Background: an operator's console is a folded sheet-metal box with a sloping lid. The lid must come off for wiring, and the box's 2 mm walls give its screws nothing to bite into.

- The box's side cheeks are 616 mm apart inside, and the lid slopes at 33 degrees.
- The lid is 3 mm thick and rests on the edges of the box, which carry any weight put on it. This part only holds it down, with about 50 N at each screw.
- Screws: countersunk M4 x 8, at the middle and 280 mm to each side.
- The nearest upright wall is 12 mm from the line of screws, measured level.
- One near the front of the lid and one near the back; 24 a year.

All this part has to offer is thread in the right place. The M4 x 8 screw reaches 8 - 3 = 5 mm below the lid, so a strip 6 mm thick gives it 5 mm of thread, 1.25 diameters, and the tip does not come through.

The strip is laser-cut from S235, 16 x 616 mm, and spans exactly between the cheeks, where its ends are welded with its top level with their sloping edges. A plain strip couldn't hold a single screw, so this one has three holes on its centre line, at the middle and 280 mm either side, drilled 3.3 mm and tapped M4 right through. The program below draws them at 3.3 mm, ready for the tap.

A width of 16 mm leaves 6 mm of steel beside each thread. Tilted at 33 degrees, the strip's lower corner reaches about 10 mm from the screw line, so it still clears the wall at 12 mm. Front and back use the same piece.

CAD program (FreeCAD, mm):

```python
"""Console ledge."""

import FreeCAD as App
import Part
from FreeCAD import Vector

SHEET_T = 2
CONSOLE = (465, 620)
DESK_LEDGE = (16, 6)
DESK_SCREW_Y = (-280, 0, 280)
TAP_DRILL = 3.3  # for M4, tapped right through
UP = Vector(0, 0, 1)

thickness = DESK_LEDGE[1]
outline = (DESK_LEDGE[0], CONSOLE[1] - 2 * SHEET_T)
holes = [(0, y, TAP_DRILL) for y in DESK_SCREW_Y]

corner = Vector(-outline[0] / 2, -outline[1] / 2, -thickness / 2)
part = Part.makeBox(outline[0], outline[1], thickness, corner)
for x, y, d in holes:
    part = part.cut(Part.makeCylinder(d / 2, thickness + 2, Vector(x, y, -thickness / 2 - 1), UP))

result = part
Part.show(result)
```
